A small gearmotor drives a lead screw, which moves one leg of a walking robot along the body. This part is the large gear on the screw, and it also carries the ring that an encoder reads. Six are needed a year.

- Mates with a pinion of 17 teeth, module 0.8, 20°, at 30 mm centres.
- Sits on a metal hub with a knurled barrel, 9 mm across and 6 mm long within the gear. The hub ends in a flange 19 mm across and 0.8 thick, on the encoder's side.
- Holds a rubber-bonded magnet ring, 39.3 x 20 x 2 mm, facing the encoder.
- Turns between two plates that are 10 mm apart.
- Runs at up to 700 rpm, dry, both ways. At motor stall the teeth bear 19 N.
- Should be light.

The centres settle the teeth: 2 x 30 / 0.8 - 17 = 58, which makes the gear 48 mm across. I turn the blank from acetal bar and hob it. Acetal runs dry against the pinion, and six pieces don't pay for a mould. At stall the teeth bear about 19 / (8 x 0.8 x 0.42) = 7 MPa.

A width of 8 mm leaves 1 mm to each plate. On the encoder's side a recess, 39 mm across and 2 deep, grips the magnet ring and brings its face flush. The hub's flange fits inside the ring's 20 mm bore, so it adds no length.

The bore is 0.07 mm under the hub's 9 mm, so that the knurl bites. Eight 8 mm holes on a 29 mm circle lighten the web. They lie behind the ring, clear of the hub's flange.

CAD program (CadQuery, mm):

```python
"""Stride wheel."""

from math import acos, cos, pi, radians, sin, tan
import cadquery as cq

LEAD_IN = 0.3
MODULE, BACKLASH, PRESSURE_ANGLE = 0.8, 0.08, 20
WHEEL_TEETH = 58
WHEEL_W = 8
KNURL_GRIP = 0.07
RING_D = 39
RING_T = 2
WHEEL_HOLES, WHEEL_HOLE_D, WHEEL_HOLE_CIRCLE = 8, 8, 29  # they lighten the wheel behind its ring
WHEEL_HUB_D = 9


def toothed(teeth, module=MODULE, shift=0, angle=PRESSURE_ANGLE):
    """The face of a spur gear, with a tooth on +X."""
    pitch_r, thickness = module * teeth / 2, module * (pi / 2 + 2 * shift * tan(radians(angle))) - BACKLASH
    base_r, tip_r, root_r = pitch_r * cos(radians(angle)), pitch_r + (1 + shift) * module, pitch_r - (1.25 - shift) * module
    involute = lambda r: tan(acos(base_r / r)) - acos(base_r / r)
    half = lambda r: thickness / (2 * pitch_r) + involute(pitch_r) - involute(max(r, base_r))
    polar = lambda r, turn: (r * cos(turn), r * sin(turn))
    step = 2 * pi / teeth
    outline = cq.Workplane("XY").moveTo(*polar(root_r, -half(root_r)))
    for k in range(teeth):
        rising, falling = ([polar(r, k * step + way * half(r)) for r in (root_r, pitch_r, tip_r)] for way in (-1, 1))
        outline = (
            outline.threePointArc(rising[1], rising[2])
            .lineTo(*falling[2])
            .threePointArc(falling[1], falling[0])
        )
        if k < teeth - 1:
            outline = outline.lineTo(*polar(root_r, (k + 1) * step - half(root_r)))
    return outline.close()


bore_d = WHEEL_HUB_D - KNURL_GRIP

result = (
    toothed(WHEEL_TEETH)
    .extrude(WHEEL_W)
    # seat of the magnet ring
    .copyWorkplane(cq.Workplane("XY", origin=(0, 0, WHEEL_W)))
    .circle(RING_D / 2)
    .cutBlind(-RING_T)
    # seat of the hub, with its lead-in
    .copyWorkplane(cq.Workplane("XY", origin=(0, 0, WHEEL_W - RING_T)))
    .pushPoints([(0, 0)])
    .cskHole(bore_d, bore_d + 2 * LEAD_IN, 90)
    .copyWorkplane(cq.Workplane("XY", origin=(0, 0, WHEEL_W)))
    .polarArray(WHEEL_HOLE_CIRCLE / 2, 0, 360, WHEEL_HOLES)
    .hole(WHEEL_HOLE_D)
)
```
